- Closes one cheek of a robot's forked wrist. Both cheeks have the same threads; behind one runs a belt, behind the other lie coiled leads.
- Datum: the tilt axis on the cheek's face; x to the back, y up.
- The cheek's face is 96 mm high at the axis and 104 mm at x = 217, with a round nose that reaches x = −50.
- Threads: M4 at (57, ±39) and (192, ±32); M3 at (−46, 0).
- Tallest contents: screw heads 19.5 mm above the face, at x = 0 and x = 147.
- A flat rubber seal, 0.8 mm thick when closed, lies between.
- The wrist reaches into machines: at most 30 mm out, no sharp edges, knocks expected. IP54.
- 800 a year.

The threads are symmetrical about y = 0, so a symmetrical cover fits both cheeks and one pattern serves all 800.

The outline is a long slot shape, 95 mm wide and 267.5 mm long, flush with the cheek at the nose and inside its upper and lower edges, by 0.6 mm at the axis and about 4 mm at the back. It is 25 mm high with a 4 mm wall, so 21 mm are free inside, or 21.8 with the seal. That clears the tallest screw heads by 2.3 mm. The outer edge is rounded by 20 mm, because the wrist reaches into machines.

Sand-cast A356 gives bosses and wall in one piece and stands knocks. Each screw sits in a recess open to the rim, its head 8 mm above the joint. The M3 at the nose matters for the seal: without it, the whole rounded end would be unclamped between the two screws at x = 57.

The joint face and the M3's seat are milled, the M4s' seats are spot-faced, and the cover is painted.

No outside edge stays sharp. The five recesses cut through the 20 mm rounding and would have square edges, so these are rounded by 1 mm on the pattern. A round spot face for the M3 would leave a lip on the nose, 1.6 mm high and only 0.2 to 0.5 mm thick. So a 6 mm end mill with a corner radius of 0.8 mm takes the whole floor of that recess down to the seat, and runs out through the rim. The edge that it leaves there is rounded by 1 mm too, and that of the milled joint face by 0.5 mm. The other milled edges lie inside the cover or round the screw heads, and are deburred.

CAD program (CadQuery, mm):

```python
"""Fork cover. x runs to the back and y up from the tilt axis; z = 0 is the cover's joint face, 0.8 mm outside the cheek's, and z points away from the cheek."""

import math
import cadquery as cq

CLEARANCE = {3: 3.4, 4: 4.5}

FORK_COVER_SPAN, FORK_COVER_R, FORK_COVER_H = 170, 47.5, 25
FORK_SCREWS = [(57, -39), (57, 39), (192, -32), (192, 32)]  # back from the tilt axis, height
FORK_NOSE_SCREW, FORK_COVER_FRONT = (-46, 0), -2.5  # an M3, close to the tip of the nose; x of the centre of the cover's round nose
COVER_WALL, COVER_STOCK, SPOT_STOCK = 4, 3, 1.6
FLOOR_EDGE, RECESS_EDGE, MILLED_EDGE = 0.8, 1, 0.5  # radii: round a recess's floor, along its edge on the outside, and along the rim of the joint face
SEAT = 8  # height of the screws' seats
SCREW_HEAD, NOSE_HEAD = 8, 6  # diameters of the room for the heads


def fork_cover_shell(wall):
    low = COVER_STOCK + bool(wall)
    return (
        cq.Workplane("XY", origin=((FORK_COVER_SPAN + FORK_COVER_FRONT) / 2, 0, -low))
        .slot2D(FORK_COVER_SPAN - FORK_COVER_FRONT + 2 * (FORK_COVER_R - wall), 2 * (FORK_COVER_R - wall))
        .extrude(FORK_COVER_H - wall + low, taper=2)
        .faces(">Z").edges().fillet(20 - wall)
    )


def notch(spot, head, floor, wall):
    """The recess for a screw's head, open to the rim. With a wall, the boss round it."""
    x, y = spot
    low, deep = -COVER_STOCK - 2 if wall else floor, 30
    r = head / 2 + 1 + wall + deep * math.tan(math.radians(3))  # at its top, from which it narrows down to its floor
    way = (x - min(max(x, FORK_COVER_FRONT), FORK_COVER_SPAN), y, 0)  # straight out to the rim
    profile = (
        cq.Sketch()
        .push([((30 - r) / 2, 0)]).rect(30 + r, 2 * r)
        .reset().vertices().fillet(r - 0.5)
    )
    return (
        cq.Workplane(cq.Plane(origin=(x, y, low + deep), xDir=way, normal=(0, 0, -1)))
        .placeSketch(profile)
        .extrude(deep, taper=3)
        .faces("<Z").edges().fillet(FLOOR_EDGE)
    )


def cover_shape(wall=0):
    """A cover's outside or, with its wall, its hollow."""
    shape = fork_cover_shell(wall)
    for spot in FORK_SCREWS:
        shape = shape.cut(notch(spot, SCREW_HEAD, SEAT + SPOT_STOCK, wall))
    shape = shape.cut(notch(FORK_NOSE_SCREW, NOSE_HEAD, SEAT, wall))
    if not wall:  # each recess opens as a hole in the cover's rounded edge
        mouths = [edge for face in shape.faces().vals() for mouth in face.innerWires() for edge in mouth.Edges()]
        shape = shape.newObject(mouths).fillet(RECESS_EDGE)
    return shape


# joint face
below = cq.Workplane("XY", origin=(FORK_COVER_SPAN / 2, 0, 0)).box(
    FORK_COVER_SPAN + 2 * FORK_COVER_R + 10, 105, 40, centered=(True, True, False)
).translate((0, 0, -40))
cover = cover_shape().cut(cover_shape(COVER_WALL)).cut(below)

# screws
cover = (
    cover.copyWorkplane(cq.Workplane("XY", origin=(0, 0, SEAT + SPOT_STOCK)))
    .pushPoints(FORK_SCREWS)
    .cboreHole(CLEARANCE[4], SCREW_HEAD, SPOT_STOCK)
)

# nose screw: a spot face would leave a thin lip on the nose
cover = (
    cover.copyWorkplane(cq.Workplane("XY", origin=(0, 0, SEAT)))
    .pushPoints([FORK_NOSE_SCREW])
    .hole(CLEARANCE[3])
)

rim = cover.faces("<Z").val().outerWire().Edges()
result = cover.newObject(rim).fillet(MILLED_EDGE)
```
